This is the first reduction gear after the motor in a small robot servo: it must turn 44/9 slower than the motor and drive the next gear 4.7 times slower again. With z = 0 at its lower face, the motor's pinion has 9 teeth of module 0.3, shifted +0.35, from z −0.4 to 1.4 at 7.95 mm centres; the next wheel has 47 teeth of module 0.3, shifted −0.4 and thinned by 0.05 mm, from z 4.4 to 5.9 at 8.55 mm. It is bonded on a bush of 1.65 mm, 5.9 long from z 0, and has a thrust face at z 6.1 above it; another wheel passes 3.3 mm from its axis between z 1.8 and 4.0. It runs greased at 3,200 rpm and passes on 38 mN m at stall. Yearly need: 100,000.

The ratios give 44 teeth on the wheel and 10 on the pinion. Moulding both in one piece of 16MnCr5 leaves no joint between them to slip, and case-hardening protects the small teeth.

At stall the pinion carries up to 38 / 1.5 = 25 N. Over 1.5 mm of shared face that is 25 / (1.5 x 0.3) = 56 MPa, or about 140 with tooth form: too much for a plastic. Its teeth are shifted outward by 0.4, which limits undercut and leaves 0.39 mm of steel between root and bush. That is the thinnest place that carries torque.

The wheel is 1.2 mm wide and thinned by 0.065 mm for backlash. One side is cored to a 0.66 mm web, which evens the section for sintering. A 4 mm hub bridges the height to the pinion and clears the passing wheel by 1.3 mm. A small collar, 2.4 mm across, takes the thrust so the teeth don't rub.

CAD program (FreeCAD, mm):

```python
"""Gear 1, at its height in the servo's case: its lower face, the brief's z = 0, lies at z = 25.1 here."""

import FreeCAD as App
import Part
from FreeCAD import Vector
from math import acos, cos, degrees, pi, radians, sin, tan


class Gear:
    def __init__(self, module, teeth, shift, z0, z1, backlash=0):
        self.module, self.teeth, self.shift = module, teeth, shift
        self.z0, self.z1, self.backlash = z0, z1, backlash


draft = 0.6
pressure_angle, pinion_depth, wheel_depth, root_fillet = 20, 2.3, 2.4, 0.25  # depths and fillet in modules
wheel_1 = Gear(0.3, 44, -0.35, 25.1, 26.3, 0.065)
pinion_1 = Gear(0.3, 10, 0.4, 29.1, 31)
bush_1_d = 1.65
stage_1_z1 = 31.1
hub_1_d, collar_1_d, bush_gap = 4, 2.4, 0.03  # gear 1's hub and thrust collar; the bond line round each bush
wheel_boss_d, wheel_web, wheel_rim = 6.2, 0.55, 2.7  # a wheel is cored to this share of its width, inside a rim of so many modules
gear_break = 0.1


def polar(r, angle):
    return Vector(r * cos(radians(angle)), r * sin(radians(angle)), 0)


def tip_d(gear):
    return gear.module * (gear.teeth + 2 + 2 * gear.shift)


def root_d(gear):
    return tip_d(gear) - 2 * gear.module * (wheel_depth if gear.backlash else pinion_depth)


def face_width(gear):
    return gear.z1 - gear.z0


def arc(a, b, c):
    return Part.Arc(a, b, c).toShape()


def fillet_polyline(points, radius):
    """Edges of an open polyline with its inner corners rounded."""
    edges, start = [], points[0]
    for before, corner, after in zip(points, points[1:], points[2:]):
        u, v = (before - corner).normalize(), (after - corner).normalize()
        half_angle = u.getAngle(v) / 2
        reach = radius / tan(half_angle)
        middle = corner + (u + v).normalize() * (radius / sin(half_angle) - radius)
        edges.append(Part.LineSegment(start, corner + u * reach).toShape())
        edges.append(arc(corner + u * reach, middle, corner + v * reach))
        start = corner + v * reach
    edges.append(Part.LineSegment(start, points[-1]).toShape())
    return edges


def teeth_plan(gear):
    """Involute spur teeth, the first on +x. A wheel's roots are round; a pinion's are filleted, to clear the wheel's broad tips."""
    m, alpha = gear.module, radians(pressure_angle)
    pitch_r = m * gear.teeth / 2
    base_r, tip_r = pitch_r * cos(alpha), tip_d(gear) / 2
    root_r = root_d(gear) / 2
    flank_r = max(base_r, root_r + 0.3 * m)
    thickness = m * (pi / 2 + 2 * gear.shift * tan(alpha)) - gear.backlash

    def half(r):
        roll = acos(min(1, base_r / r))
        return degrees(thickness / (2 * pitch_r) + tan(alpha) - alpha - tan(roll) + roll)

    step, foot = 360 / gear.teeth, half(flank_r)
    flank = (flank_r, (flank_r + tip_r) / 2, tip_r)
    edges = []
    for k in range(gear.teeth):
        a = k * step
        edges.append(arc(*[polar(r, a - half(r)) for r in flank]))
        edges.append(arc(*[polar(tip_r, a + side * half(tip_r)) for side in (-1, 0, 1)]))
        edges.append(arc(*[polar(r, a + half(r)) for r in reversed(flank)]))
        if gear.backlash:
            edges.append(arc(polar(flank_r, a + foot), polar(root_r, a + step / 2), polar(flank_r, a + step - foot)))
        else:
            root = [polar(flank_r, a + foot), polar(root_r, a + foot), polar(root_r, a + step - foot), polar(flank_r, a + step - foot)]
            edges += fillet_polyline(root, root_fillet * m)
    return Part.Face(Part.Wire(edges))


def toothed(gear):
    plan = teeth_plan(gear)
    plan.translate(Vector(0, 0, gear.z0))
    return plan.extrude(Vector(0, 0, face_width(gear)))


def boss(d, z0, z1):
    """A round boss, d across at z0 and narrowing toward z1."""
    return Part.makeCone(d / 2, d / 2 - (z1 - z0) * tan(radians(draft)), z1 - z0, Vector(0, 0, z0))


def seat(d, z0, z1, lead):
    """A hole from a chamfered mouth at z0 to z1."""
    mouth = Part.makeCone(d / 2 + lead, d / 2, lead, Vector(0, 0, z0))
    return mouth.fuse(Part.makeCylinder(d / 2, z1 - z0 - lead, Vector(0, 0, z0 + lead)))


def compound_gear(wheel, pinion):
    """Wheel and pinion at their heights in the case. The wheel is cored on the pinion's side."""
    core = (1 - wheel_web) * face_width(wheel)
    floor = Vector(0, 0, wheel.z1 - core)
    inner, outer = wheel_boss_d / 2, root_d(wheel) / 2 - wheel_rim * wheel.module
    recess = Part.makeCone(outer - gear_break, outer, core, floor)
    recess = recess.cut(Part.makeCone(inner + gear_break, inner, core, floor))
    return toothed(wheel).cut(recess), toothed(pinion)


wheel, pinion = compound_gear(wheel_1, pinion_1)
hub = boss(hub_1_d, wheel_1.z1, pinion_1.z0)
collar = boss(collar_1_d, pinion_1.z1, stage_1_z1)
gear = wheel.fuse(hub).fuse(pinion).fuse(collar).removeSplitter()
gear = gear.cut(seat(bush_1_d + bush_gap, wheel_1.z0, stage_1_z1, gear_break))

result = gear.removeSplitter()
Part.show(result)
```
